In a planetary gearbox, this sun gear drives three hardened steel planets with up to 2 Nm in all. The planets have 14 teeth of module 0.5, 20 degrees pressure angle and 0.3 profile shift, sit 8 mm off the axis and are 9 mm wide; the stage must reduce by 3.7 inside a ring of 46 teeth. Starting 9.2 mm behind the planets' front faces, a 4 mm thick floating carrier disc must hold the sun firmly and turn it, but three 3 mm pin holes, 6.93 mm off the axis, also pass through that disc; we need 20,000 suns a year.

A ratio of 3.7 with a 46-tooth ring gives 17 teeth: 1 + 46/17 = 3.706. Each mesh carries 2,000 / (3 x 4.39) = 152 N against hardened steel, so the sun is sintered steel, hardened and ground. Pressing forms the teeth without hobbing.

The same teeth run on into the carrier as a press-fit spline, which saves a key or flat. There they are cut down from 9.7 to 8.2 mm across. That leaves 1.3 mm of disc between spline and pin holes, where full teeth would leave 0.6 mm. The 0.75 mm step also stops the sun against the carrier's face.

The toothed length in front is 9.2 mm, the planets' width plus 0.2 mm of end play. The front tooth ends have a 0.3 mm lead-in with a narrow land, as a press punch needs.

The model, in build123d:

```python
"""Output sun."""

from math import acos, cos, degrees, pi, radians, sin, tan
from build123d import *

LEAD_IN = 0.3
PUNCH_LAND = 0.15
MODULE = 0.5
PRESSURE_ANGLE = 20
THINNING = 0.03
SLOW_SUN = (17, 0.25, 9.7)
MID_CARRIER_T = 4
SLOW_FACE = 9
PIN_LEAD_IN = 0.2
CARRIER_D = 21
SLOW_SPLINE_D = 8.2
END_PLAY = 0.2


def polar(radius, angle):
    return radius * cos(radians(angle)), radius * sin(radians(angle))


def half_section(*corners):
    """Half of a round piece's section, from corners (diameter, z) or (diameter, z, fillet radius)."""
    with BuildSketch(Plane.XZ) as section:
        with BuildLine():
            Polyline([(c[0] / 2, c[1]) for c in corners], close=True)
        make_face()
        for d, z, radius in (c for c in corners if len(c) == 3):
            fillet(section.vertices().sort_by_distance((d / 2, z, 0))[0], radius)
    return section.sketch


def turned(*corners):
    with BuildPart() as piece:
        revolve(half_section(*corners), Axis.Z)
    return piece.part


def tooth_lead_in(tip_d, land=0):
    """What a chamfer takes off the ends of teeth that rise from z = 0; a pressed one ends in a land."""
    foot, beyond = tip_d - 2 * land, tip_d + 2
    top = [(foot, LEAD_IN), (beyond, LEAD_IN)] if land else [(beyond, LEAD_IN + 1)]
    return turned((foot - 2 * LEAD_IN, 0), *top, (beyond, 0))


def toothed(teeth, shift, tip_d, root_d=None, thinning=THINNING, full_root=False):
    """Involute outline with rounded roots and a tooth on +x; a full root is one arc between the flanks' ends on the base circle."""
    alpha, pitch_r = radians(PRESSURE_ANGLE), MODULE * teeth / 2
    base_r, tip_r = pitch_r * cos(alpha), tip_d / 2
    root_r = root_d / 2 if root_d else pitch_r - MODULE * (1.25 - shift)
    foot_r = root_r if root_d else base_r if full_root else root_r + 0.2 * MODULE
    thickness = MODULE * (pi / 2 + 2 * shift * tan(alpha)) - thinning

    def half_angle(r):
        roll = acos(min(base_r / r, 1))
        return degrees(thickness / (2 * pitch_r) + tan(alpha) - alpha - tan(roll) + roll)

    start_r = base_r if base_r > foot_r + 0.1 * MODULE else foot_r
    radii = [start_r + (tip_r - start_r) * k / 4 for k in range(5)]
    with BuildSketch() as outline:
        with BuildLine():
            for k in range(teeth):
                mid, pitch = 360 * k / teeth, 360 / teeth
                for side in (-1, 1):
                    flank = [polar(r, mid + side * half_angle(r)) for r in radii]
                    Spline(flank)
                    if start_r > foot_r:
                        Line(polar(foot_r, mid + side * half_angle(foot_r)), flank[0])
                ThreePointArc(polar(tip_r, mid - half_angle(tip_r)), polar(tip_r, mid), polar(tip_r, mid + half_angle(tip_r)))
                ThreePointArc(polar(foot_r, mid + half_angle(foot_r)), polar(root_r, mid + pitch / 2),
                              polar(foot_r, mid + pitch - half_angle(foot_r)))
        make_face()
    return outline.sketch


sun = SLOW_SUN
face = SLOW_FACE
spline_d = SLOW_SPLINE_D
spline_l = MID_CARRIER_T

step = face + END_PLAY
with BuildPart() as gear:
    extrude(toothed(*sun), step + spline_l)
    add(tooth_lead_in(sun[2], PUNCH_LAND), mode=Mode.SUBTRACT)
    with Locations((0, 0, step)):
        add(turned((spline_d, 0), (CARRIER_D, 0), (CARRIER_D, spline_l), (spline_d - 2 * PIN_LEAD_IN, spline_l),
                   (spline_d, spline_l - 2 * PIN_LEAD_IN)), mode=Mode.SUBTRACT)

result = gear.part
```
